The pilot of a flying backpack steers with a joystick ahead of his right armrest, and this piece carries the stick, a key switch and a battery gauge there. From the stick's axis at the underside of its 46 mm square flange, the armrest's underside lies 13 mm up and starts 60 mm to the rear, with an oval cable grommet in it from 66 to 112 mm, 13 mm wide and 1 mm proud, and four M5 threads 18 mm to either side, 74 and 112 mm to the rear; the stick's body is 36 mm across and 26 mm deep, with flange screws at ±19 mm both ways. The switch (28 mm deep) and the gauge (20 mm) both have M16 threads and 19 mm nuts, and the pilot must see the gauge beside his thumb and reach the switch from his side; allow 100 N of hand load on the stick, outdoor use and ten pieces a year.

Three instruments, their nuts and a hidden cable way in one small body would need a costly mould with cores. At ten a year it is printed in PA12 powder, which builds undercuts freely.

The body is 56 mm wide and steps up behind the stick to meet the armrest. Four M5 screws hold it there from below, in rows 74 and 112 mm behind the stick. A push of 100 N down on the stick pulls 100 × 112/38 = 295 N on the front pair, through 6 mm of nylon under the heads.

The stick drops into a 36.6 mm well, 30 mm deep. The switch sits in the side toward the pilot, and the gauge on an ear 44 mm inboard. Each has a 3 mm panel with a hexagonal pocket behind it that holds the nut, so only the instrument is turned. Cables meet inside and rise through a slot to the grommet, whose flange has a 1.2 mm recess.

A 6 mm hole drains the well through the front of its floor, 14 mm ahead of the stick's axis. With a closed floor, rain that creeps in under the stick's flange would stand 3 mm deep, up to the gauge's cable hole, and run against the stick's body when the pilot leans forward. A 4 mm hole could hold back as much: surface tension bears up to 4 × 0.073/(9810 × 0.004) = 0.0074 m of water there, of which the floor's thickness takes 4 mm. At 6 mm it bears 5 mm, which leaves 1 mm on the floor, 3 mm below the stick's body.

CAD program (CadQuery, mm):

```python
"""Right stick pod."""

import math
import cadquery as cq

SHELF_Z = -274
STICK_X = 285
STICK_Y = -395
STICK_Z = -287
CABLE_WAY = [(STICK_X, -322), (STICK_X, -290), (264, -120), (246, -52), (206, -16)]  # the cables' way through the armrest, in the backpack's x and y
REST_GROMMET, REST_GROMMET_L = (8, 10, 13), 32  # the armrest's grommet: bore, hole and flange across, and the distance between the centres of its round ends
POD_W, POD_H, POD_SCREWS = 56, 34, [(u, v) for u in (-18, 18) for v in (74, 112)]
SWITCH_AT, SWITCH_WALL, SWITCH_NUT, PANEL_HOLE = (46, -13), 3, (19, 3), 16.3  # M16 x 1
STICK_SCREWS = [(u, v) for u in (-19, 19) for v in (-19, 19)]
GAUGE_AT = (-44, 10)
GAUGE_EAR = 34
CLEAR = {3: 3.4, 4: 4.5, 5: 5.5, 6: 6.6, 8: 9}

POD_RISE = SHELF_Z - STICK_Z
GAUGE_WAY = cq.Vector(*GAUGE_AT, -26), cq.Vector(-6, 30, -24)


def side_prism(points, half_width):
    """A prism across the pod, from corners (y, z)."""
    return cq.Workplane("YZ").polyline(points).close().extrude(half_width, both=True)


def make_left_stick_pod():
    """Hangs under the armrest's tip. The origin is the stick's flange; the switch and the gauge's ear face the pilot."""
    side = [(-POD_W / 2, 0, 0), (28, 0, 8), (52, POD_RISE, 6), (124, POD_RISE, 0), (124, POD_RISE - 8, 4), (64, -POD_H, 20),
            (-POD_W / 2, -POD_H, 10)]  # y, z, radius
    pod = (
        cq.Workplane("YZ", origin=(-POD_W / 2, 0, 0))
        .polyline([(y, z) for y, z, _ in side])
        .close()
        .extrude(POD_W)
    )
    for y, z, radius in side:
        if radius:
            pod = pod.edges(cq.selectors.NearestToPointSelector((0, y, z))).fillet(radius)

    length = 124 + POD_W / 2
    plan = (
        cq.Workplane("XY")
        .box(POD_W, length, 120)
        .translate((0, 124 - length / 2, 0))
        .edges("|Z and <Y")
        .fillet(10)
        .edges("|Z and >Y")
        .fillet(8)
    )
    pod = pod.intersect(plan)

    pod = pod.union(
        cq.Workplane("XY", origin=(GAUGE_AT[0] / 2, GAUGE_AT[1], 0))
        .slot2D(abs(GAUGE_AT[0]) + GAUGE_EAR, GAUGE_EAR)
        .extrude(-(POD_H - 4))
    )

    pod = pod.cut(side_prism([(-14, -6), (34, -6), (56, 4), (62, 4), (62, -24), (52, 4 - POD_H), (-14, 4 - POD_H)], 14))
    pod = pod.cut(cq.Workplane("XY").box(POD_W - 12, 24, 22).translate((0, *SWITCH_AT)))
    pod = pod.cut(cq.Workplane("XY").circle(18.3).extrude(-(POD_H - 4)))
    pod = pod.cut(cq.Workplane("XY").center(0, -14).circle(3).extrude(-POD_H))  # drains the well at its front; a smaller hole could hold the water back
    pod = pod.cut(side_prism([(56, -20), (66, -20), (106, POD_RISE), (70, POD_RISE), (56, -4)], 5))  # the cable's way

    pod = pod.cut(cq.Workplane("XY").pushPoints(STICK_SCREWS).circle(1.15).extrude(-10))
    screw_seats = cq.Workplane("XY", origin=(0, 0, POD_RISE - 6)).pushPoints(POD_SCREWS)
    pod = pod.cut(screw_seats.circle(CLEAR[5] / 2).extrude(6, combine=False))
    pod = pod.cut(
        cq.Workplane("XY", origin=(0, 0, POD_RISE - 6)).pushPoints(POD_SCREWS).circle(5.2).extrude(-70)
    )

    nut_corners = (SWITCH_NUT[0] + 0.4) / math.cos(math.pi / 6)
    pod = pod.cut(cq.Workplane("YZ", origin=(-POD_W / 2, *SWITCH_AT)).circle(PANEL_HOLE / 2).extrude(6))
    pod = pod.cut(
        cq.Workplane("YZ", origin=(SWITCH_WALL - POD_W / 2, *SWITCH_AT))
        .polygon(6, nut_corners)  # holds its nut
        .extrude(6)
    )

    pod = pod.cut(cq.Workplane("XY", origin=(*GAUGE_AT, 0)).circle(PANEL_HOLE / 2).extrude(-6))
    pod = pod.cut(cq.Workplane("XY", origin=(*GAUGE_AT, -6)).circle((GAUGE_EAR - 8) / 2).extrude(6 - POD_H))
    pod = pod.cut(
        cq.Workplane("XY", origin=(*GAUGE_AT, -SWITCH_WALL))
        .polygon(6, nut_corners)
        .extrude(-6)
    )
    way = GAUGE_WAY[1] - GAUGE_WAY[0]
    pod = pod.cut(cq.Workplane(cq.Plane(origin=GAUGE_WAY[0], normal=way)).circle(2.5).extrude(way.Length))

    flange_w = REST_GROMMET[2] + 0.6
    flange_at = (CABLE_WAY[0][0] - STICK_X, CABLE_WAY[0][1] + REST_GROMMET_L / 2 - STICK_Y, POD_RISE - 1.2)
    pod = pod.cut(  # room for the grommet's flange
        cq.Workplane("XY", origin=flange_at).slot2D(REST_GROMMET_L + flange_w, flange_w, 90).extrude(2)
    )
    return pod


result = make_left_stick_pod().mirror("YZ")
```
